This part closes the right side of a robot's load bay and hides the lift's drive. Sizes: x from the centre plane, y forward from the axle, z from the floor.

- Rear post: slot at x 277; panel flange's rear face at y -147.5; M4 nuts at z 430, 700, 970, 1095, 1135, 1270, 1560.
- Rear cover's strip: inner face x 284.9, y -160; screws at z 526 to 940 by 69, and 1206 to 1514 by 77.
- Top plate: underside z 1613.4, screw at x 236, y -10.
- Crates need x 217 free; the open door swings back to y 48.8.
- A jaw, back at x 225.8, rises to z 652. Its carrier, inner face x 227.2, rises to z 582, and behind y -77 to z 735.
- Keep 25 mm for fingers above jaw and carrier.
- The doors unlock only with the lift raised 70 mm or more. The jaw's top is then at z 610 or higher, and the carrier's top behind y -77 at z 693 or higher: no edge of this part may lie where they pass it from there up.
- Hand access to a motor top at z 795 and devices at z 1256 to 1384.
- Cables clip on. 30 a year.

One sheet can do all this, so it is laser cut from 1.21 mm aluminium 5052, bent and powder coated. Its face stands at x 222. The front edge turns outward at y 46, short of the open door; the rear runs behind the post and then along the cover's strip, and is screwed to both. A tab holds the top.

Below z 691 the face is cut away for the carriage. A plain edge there would leave the lift's drive open to view and to hands while the doors are open. So an apron hangs from the edge, set back to x 228.5. The jaw climbs past it with 2.7 mm to spare. The apron's slope starts at z 677, 25 mm above the jaw's highest point, and its foot is at z 607, 25 mm above the carrier's.

Two openings, 126 x 315 mm, give access to the motor and the devices. Holes beside them take clinch nuts for covers.

CAD program (CadQuery, mm):

```python
"""Right liner. Its apron hangs behind the jaw and hides the lift's drive: while the doors are open, the jaw rises along it and passes no edge."""

import cadquery as cq

THIN = 1.21
PANEL = 1.52
PLATE = 4.76
THICK = 6.35
SKIN = 3
BOND = 0.15
CLEAR = {3: 3.4, 4: 4.5, 5: 5.5, 6: 6.6, 8: 9, 12: 13}
CLINCH = {4: (5.4, 7.9, 2), 5: (6.4, 8.7, 2), 6: (8.7, 11, 4)}  # shank, body, height
HALF_W = 298
GRIP_POST_Z = (1095, 1135)
BATTEN_Y = -160
BATTEN_T = 10
LOWER_ROW = [526 + 69 * k for k in range(7)]
UPPER_ROW = [1206 + 77 * k for k in range(5)]
BEAM_Y = (-116, 215)
DECK_Z = 369
DECK_TOP = DECK_Z + THICK
PROFILE = 30
POST_L = 1238
REAR_POST = (277, BEAM_Y[0])
TOP_Z = DECK_TOP + POST_L
POST_BACK = REAR_POST[1] - PROFILE
EDGE_ROW = (430, 700, 970, 1270, 1560)
LINER_X, LINER_Y, LINER_BACK, LINER_RETURN = 222, 46, POST_BACK - PANEL - THIN, 32
HATCH_Y, HATCH_Z, HATCH_PITCH, HATCH_RIM = (-118, 28), (750, 1168), 105, 10
HATCH_BOLTS = [(y, k * HATCH_PITCH) for y in HATCH_Y for k in range(4)]
GRIP_CLIP_X, GRIP_CLIP_Z = 254, (1208, 1247)
LIFT = (-0.8, 112)
LIFT_RAIL_Y = REAR_POST[1] + 15
CHEEK_STEP = 470
JAW_X = 217
PAD_T = 4
PAD_Z = (492, 540)
CLIPS = {5: (10, 1.2, 4.4, 10.5, 15.5), 15: (12, 1.4, 5.3, 15.5, 21.5)}  # P-clips by cable: width, band, hole, its place, the legs' end
TRUNK, TRUNK_CLIP_Z = (-248, LINER_Y - THIN - CLIPS[15][1] - 7.5), (720, 1120, 1520)
Z = cq.Vector(0, 0, 1)


def folded(points, t):
    """The section of a bent sheet that lies left of these points. The inside radius is t."""
    line = [cq.Vector(*p) for p in points]
    ways = [(b - a).normalized() for a, b in zip(line, line[1:])]
    far, bends = [], []
    for k, p in enumerate(line):
        a, b = ways[max(k - 1, 0)], ways[min(k, len(ways) - 1)]
        q, turn = p + Z.cross(a + b) * (t / (1 + a.dot(b))), a.cross(b).z
        far.append(q)
        if 0 < k < len(line) - 1:
            bends += [(p, 2 * t if turn > 0 else t), (q, t if turn > 0 else 2 * t)]
    section = cq.Sketch().polygon(line + far[::-1] + line[:1])
    for corner, radius in bends:
        section = section.reset().vertices(cq.NearestToPointSelector(corner.toTuple())).fillet(radius)
    return section.reset()


def holes(plane, origin, points, d, depth):
    """Cutters for holes at these points of a plane."""
    return cq.Workplane(plane, origin=origin).pushPoints(points).circle(d / 2).extrude(depth)


LINER_BOLT, TRUNK_CLIP_X = (LINER_X + 14, -10), -TRUNK[0] - CLIPS[15][3]
FINGER = 25  # the least gap that crushes no finger, ISO 13854
APRON_X, APRON_Y = JAW_X + PAD_T + PLATE + 2.7, (LIFT_RAIL_Y + 28, LINER_Y - 6)
APRON_Z = (CHEEK_STEP + LIFT[1] + FINGER, PAD_Z[1] + LIFT[1] + FINGER)  # a finger's room over the cheek and over the jaw, with the lift at its top
LINER_JAW = APRON_Z[1] + 14

back, batten = LINER_BACK, HALF_W - SKIN - BOND - BATTEN_T

liner = (
    cq.Workplane("XY", origin=(0, 0, DECK_TOP + 10))
    .placeSketch(folded([(LINER_X + LINER_RETURN, LINER_Y), (LINER_X, LINER_Y), (LINER_X, back), (batten - THIN, back), (batten - THIN, BATTEN_Y - 9)], THIN))
    .extrude(POST_L - 20)
)
tab = (
    cq.Workplane("XZ", origin=(0, LINER_BOLT[1] + 15, 0))
    .placeSketch(folded([(LINER_X + 24, TOP_Z), (LINER_X, TOP_Z), (LINER_X, TOP_Z - 10)], THIN))
    .extrude(30)
)
liner = liner.union(tab)

# the carriage and its jaw rise here
jaw_room = cq.Workplane("XY", origin=(LINER_X - 1, back - 1, DECK_TOP)).box(
    LINER_RETURN + 2, LINER_Y - back + 2, LINER_JAW - DECK_TOP, centered=False
)
apron = (
    cq.Workplane("XZ", origin=(0, APRON_Y[1], 0))
    .placeSketch(folded([(LINER_X, LINER_JAW), (LINER_X, LINER_JAW - 3), (APRON_X, APRON_Z[1]), (APRON_X, APRON_Z[0])], THIN))
    .extrude(APRON_Y[1] - APRON_Y[0])
)
liner = liner.cut(jaw_room).union(apron)

for z in HATCH_Z:
    hatch = (
        cq.Workplane("XY", origin=(LINER_X, HATCH_Y[0] + HATCH_RIM, z))
        .box(THIN, HATCH_Y[1] - HATCH_Y[0] - 2 * HATCH_RIM, HATCH_BOLTS[-1][1], centered=False)
        .edges("|X")
        .fillet(10)
    )
    liner = liner.cut(hatch)
    liner = liner.cut(holes("YZ", (LINER_X, 0, 0), [(y, z + rise) for y, rise in HATCH_BOLTS], CLINCH[4][0], THIN))

liner = (
    liner.cut(holes("XZ", (0, back, 0), [(GRIP_CLIP_X, z) for z in GRIP_CLIP_Z], CLINCH[4][0], -THIN))
    .cut(holes("XZ", (0, back, 0), [(REAR_POST[0], z) for z in EDGE_ROW + GRIP_POST_Z], CLEAR[4], -THIN))
    .cut(holes("YZ", (batten, 0, 0), [(BATTEN_Y, z) for z in LOWER_ROW + UPPER_ROW], 3.9, -THIN))
    .cut(holes("XY", (0, 0, TOP_Z), [LINER_BOLT], CLINCH[4][0], -THIN))
    .cut(holes("XZ", (0, LINER_Y, 0), [(TRUNK_CLIP_X, z) for z in TRUNK_CLIP_Z], CLEAR[5], THIN))
)

result = liner
```
